Two steel feet carry the core of our oil-filled transformer, each bolted to the two channels that clamp the lower yoke. We need the piece that fills the gap at each of the four bolts, so that tightening one does not bend the channel's flange down towards the foot.

Heights are from the foot's top face. The yoke rests on a 4 mm pad there, and the flange's flat underside is at 39 mm. An M16 bolt runs down through the flange into a thread in the foot. From the bolt's axis it is 21 mm to the flange's free edge and 32 mm to the pad.

Allow for a fully tightened 8.8 bolt, 157 mm² × 640 MPa × 0.7 = 70 kN, and a quarter of the transformer's 2960 kg, 7 kN. The piece stays in oil at up to 100 °C and must shed no chips into it. We build 500 transformers a year, so 2000 pieces.

The job is pure compression between two flat faces 39 mm apart, round a bolt. A plain length of thick steel tube does that with two saw cuts, and S235 is strong enough. Tumbling takes off the saw's burrs, which could otherwise come loose in the oil.

- **Length 39 mm.** It fills the gap, so the yoke rests on its pad and the flange stays straight.
- **Bore 18 mm.** The M16 bolt passes with 1 mm to spare all round.
- **Outside 34 mm.** The radius of 17 mm stays 4 mm inside the flange's free edge, so the whole ring bears on steel, and it stands 15 mm clear of the pad.
- **Wall 8 mm.** The ring has π/4 × (34² − 18²) = 653 mm². Bolt and weight together press it with 77,000 / 653 = 118 MPa, half of the steel's yield stress.

The part in FreeCAD (millimetres):

```python
"""Foot spacer."""

import FreeCAD as App
import Part
from FreeCAD import Vector

SKID_H = 70
TANK_T = 4
FLOOR_Z = SKID_H + TANK_T
PACKETS = [(210, 32), (195, 50), (175, 66), (155, 78), (130, 88), (100, 97), (60, 105)]
YOKE_H = PACKETS[0][0]
FOOT_T = 20
FOOT_PAD_T, FOOT_SPACER_D, FOOT_SPACER_WALL = 4, 34, 8
BUFFER_FITTED = 16
FOOT_Z = FLOOR_Z + BUFFER_FITTED
LOWER_Z = FOOT_Z + FOOT_T + FOOT_PAD_T + YOKE_H / 2
BEAM_H = 140
FOOT_SPACER_H = LOWER_Z - BEAM_H / 2 - FOOT_Z - FOOT_T
bore = FOOT_SPACER_D - 2 * FOOT_SPACER_WALL
outside = FOOT_SPACER_D
height = FOOT_SPACER_H

body = Part.makeCylinder(outside / 2, height)
hole = Part.makeCylinder(bore / 2, height + 2, Vector(0, 0, -1))

result = body.cut(hole)
Part.show(result)
```
